Two A-frames stand up through the lid of an automaton's box. We want one removable piece that locks the lid down to them, so that the 160 g automaton can be lifted by its lid.

Datum: the lid's top, midway between the frames; x along the frames, y toward the back. The frames are 3 mm thick, with outer faces at y ±10.7. Each has an opening at lid level, 14.9 mm wide and 3 mm high, centred on x 0.

Between the frames the seesaw's tail swings down to 3.9 mm above the lid. A 3 mm lever, centred on y 0, comes up from the left to within about 8 mm of the middle. Its bearings are loose, so give it room.

The piece goes in from behind by hand, with no tools or glue, and must not be pushed too far. 5,000 a year.

The piece lies flat on the lid and passes through both frames, so the lid can't rise without lifting them. Laser-cut 3 mm plywood fits the openings' height and leaves 0.9 mm under the seesaw's tail.

It is 15 mm wide in openings of 14.9 mm, and that grip is all that holds it. The front corners are rounded to 4 mm so that it finds the second opening after the first. It stands 5.3 mm out in front, where a finger can push it back out.

At the back a head 21 mm wide and 4 mm deep stops against the rear frame, and gives something to press on.

With a straight left edge at x -7.5, the lever would pass with about 0.7 mm, which loose bearings could use up. A notch 1.5 mm deep and 4 mm long moves the edge back to x -6 there.

CAD program (build123d, mm):

```python
"""Frame key. Is pushed through both A-frames from behind, up to its head, and locks the deck down on their feet."""

from build123d import *

PLY = 3
FLOAT = 0.2  # end float on each side of a moving piece
GAP = 0.5  # room beside a piece that must not rub
WINDOW_R, CORNER_R = 4, 1
BEAM_Y = -PLY / 2
STAND_GAP = 5 * PLY + 2 * FLOAT
KEY_W, KEY_L, KEY_HEAD_W, KEY_HEAD_D = 15, 32, 21, 4
LEVER_SLOT_X = (-27.5, -6)  # the lever's way through the deck and past the frame key
STAND_Y = (-STAND_GAP / 2 - PLY, STAND_GAP / 2)


def patch(left, right, bottom, top, radius=0, mode=Mode.ADD):
    with Locations(((left + right) / 2, (bottom + top) / 2)):
        if radius:
            RectangleRounded(right - left, top - bottom, radius, mode=mode)
        else:
            Rectangle(right - left, top - bottom, mode=mode)


def passage(left, right, front):
    """A slot in a level plate, for a moving piece whose front face is at that y."""
    patch(left, right, front - GAP, front + PLY + GAP, mode=Mode.SUBTRACT)


head_y = STAND_Y[1] + PLY
with BuildPart() as key:
    with BuildSketch() as face:
        patch(-KEY_W / 2, KEY_W / 2, -KEY_L / 2, head_y)
        fillet(face.vertices().group_by(Axis.Y)[0], WINDOW_R)
        patch(-KEY_HEAD_W / 2, KEY_HEAD_W / 2, head_y, head_y + KEY_HEAD_D, CORNER_R)
        passage(*LEVER_SLOT_X, BEAM_Y)
    extrude(amount=PLY)

result = key.part
```
